- Carries the two lugs that a lander's main strut hangs from, under a corner of the deck.
- Datum: the point on the deck's flat underside directly above the strut's pin; X points outward.
- Deck: four blind M8 holes at X = -25 and 65, Y = ±90. The deck has its full thickness here; the edge of a large round opening lies 70 mm inward of the datum.
- Lugs: two, each 12.7 mm thick and 60 mm long, with a 7 mm gap between them. Each has two M6 threads in its base, at X = ±20. The pin is 42 mm below their bases.
- In the worst landing the strut pushes up and inward with 17.6 kN, leaning 17 degrees at first and 25 degrees when fully crushed.
- Four a year, used outdoors.

The lugs are flat pieces without feet, threaded in their bases, so their screws can only come from the deck's side. So they go on a separate plate first, and the plate then goes on the deck.

It is 9.53 mm 6061-T6, laser-cut to 140 × 220 mm. Four M6 holes are countersunk from the deck's face, so that this face lies flat. The countersinks are 3.4 mm deep and leave 6 mm of metal under the heads.

Four 9 mm holes match the deck's threads, out where a key can pass the lugs. At 25 degrees of lean, the strut's line of force meets the deck about 24 mm inward of the pin. The plate reaches 50 mm that way, so a landing presses it on to the deck and doesn't pry it off. The deck screws then see only shear: 17.6 × sin 25° / 4 = 1.9 kN each.

CAD program (CadQuery, mm):

```python
"""Strut top plate. The origin is the datum on the deck's underside; Z points down, away from the deck."""

import cadquery as cq

HEAVY = 9.53
SLAB = 12.7
CLEAR = {3: 3.2, 4: 4.5, 5: 5.5, 6: 6.6, 8: 9, 10: 11, 12: 12.5}
COUNTERSINK = {5: 11.2, 6: 13.44, 8: 17.92}  # ISO 10642
STRUT_TOP_AT = 1490
LUG_T = SLAB
LUG_GAP = 7
LUG_SCREW = 20
TOP_PLATE, TOP_PLATE_AT, TOP_PLATE_BOLTS = (140, 220), 1510, [(x, y) for x in (-45, 45) for y in (-90, 90)]


def both_sides(places):
    return sorted({hand * place for place in places for hand in (-1, 1)})


LUG_SCREWS = [(x, y) for x in (-LUG_SCREW, LUG_SCREW) for y in both_sides([(LUG_GAP + LUG_T) / 2])]

t = HEAVY
screws = LUG_SCREWS
size = 6

plate = (
    cq.Workplane("XY", origin=(TOP_PLATE_AT - STRUT_TOP_AT, 0, 0))
    .rect(*TOP_PLATE)
    .extrude(t)
    .edges("|Z")
    .fillet(8)
    .faces(">Z")
    .workplane(origin=(TOP_PLATE_AT - STRUT_TOP_AT, 0, 0))
    .pushPoints(TOP_PLATE_BOLTS)
    .hole(CLEAR[8])
    .faces("<Z")
    .workplane(origin=(0, 0, 0))
    .pushPoints(screws)
    .cskHole(CLEAR[size], COUNTERSINK[size], 90)
)

result = plate
```
